This piece holds one bought lamp in the flooded head fairing of an underwater vehicle. Depths run along the lamp's axis, from about where it meets the fairing's outer face.
- The lamp is 44 mm across from 5 to 11 mm deep, then 32 mm across back to 22 mm. It weighs 70 g.
- Its rear face has two M3 threads, 7 mm deep and 20 mm apart, and between them one or two cables, of 5 and 3 mm, side by side.
- The fairing is painted ABS, 3.5 mm thick, with a 48 mm hole along the lamp's axis. The skin is curved, so it crosses the hole at varying depth: round the rim its outer face lies about 2 to 5 mm deep, and its inner face about 5.5 to 8.5 mm.
- Water stands on both sides, so there is no pressure to hold.
- A failed lamp must come out without harm to the fairing.
- Needed: 120 a year.

I turn the cup from ABS rod: it is round throughout, and ABS bonds well to the ABS fairing and takes the same paint.

The front land is 47.85 mm across, which leaves a thin glue line in the 48 mm hole. The curved skin meets it at different depths round the rim, and covers only its first 0.5 to 3.5 mm. Where that is least, the 0.5 mm chamfer leaves no glue line at all, so I bond the cup with a 3 mm fillet of epoxy all round, behind the skin, as well as in the hole. It is laid from inside the fairing, on bare, abraded ABS, before the lamp goes in. It grips the land over about 3 x 150 = 450 mm2, which even at 1 MPa holds 450 N, while lamp and cup weigh under 1 N. The land is 10 mm long, which leaves about 6 mm or more behind the skin for that fillet. Behind it the cup steps down to 38 mm.

Inside, 44.5 and 33 mm bores clear the lamp's two diameters. The lamp seats on the 3 mm floor only: the step in the bore lies 1 mm behind the lamp's own, so the two can't fight. Two 3.4 mm holes in the floor take M3 screws from behind, which keep the lamp removable, and a 12 mm hole between them passes both cables.

The part in FreeCAD (millimetres):

```python
"""Lamp cup. z runs along the lamp's axis and points out of the fairing, so a depth of 5 is z = -5."""

import FreeCAD as App
import Part
from FreeCAD import Vector

CLEAR = {2: 2.4, 3: 3.4, 4: 4.5, 5: 5.5, 6: 6.6}

LAMP_D, LAMP_FACE, LAMP_HOLE = 44, -5, 48
LAMP_BODY_D, LAMP_STEP, LAMP_BACK, LAMP_FLOOR, LAMP_SCREWS = 32, -12, -22, 3, [(0, -10), (0, 10)]


def cylinder(d, low, high, x=0, y=0):
    """A cylinder along z, from low to high."""
    return Part.makeCylinder(d / 2, high - low, Vector(x, y, low))


def make_lamp_cup():
    bottom = LAMP_BACK - LAMP_FLOOR
    rim_d = LAMP_HOLE - 0.15

    # bonded into the skin, with a 3 mm fillet of epoxy all round behind it
    body = cylinder(LAMP_BODY_D + 6, bottom, LAMP_STEP)
    rim = cylinder(rim_d, LAMP_STEP - 3, LAMP_FACE)
    cup = body.fuse(rim).removeSplitter()

    # both edges of the rim and the bottom edge of the body
    edges = [e for e in cup.Edges if isinstance(e.Curve, Part.Circle)
             and (abs(e.Curve.Radius - rim_d / 2) < 0.001 or e.CenterOfMass.z < LAMP_BACK)]
    cup = cup.makeChamfer(0.5, edges)

    # stepped bore, open at both ends
    cup = cup.cut(cylinder(12, bottom - 1, LAMP_FACE + 1))
    cup = cup.cut(cylinder(LAMP_BODY_D + 1, LAMP_BACK, LAMP_FACE + 1))
    cup = cup.cut(cylinder(LAMP_D + 0.5, LAMP_STEP, LAMP_FACE + 1))

    # clearance holes for the M3 screws through the floor
    for x, y in LAMP_SCREWS:
        cup = cup.cut(cylinder(CLEAR[3], bottom - 1, LAMP_BACK + 1, x, y))
    return cup


result = make_lamp_cup()
Part.show(result)
```
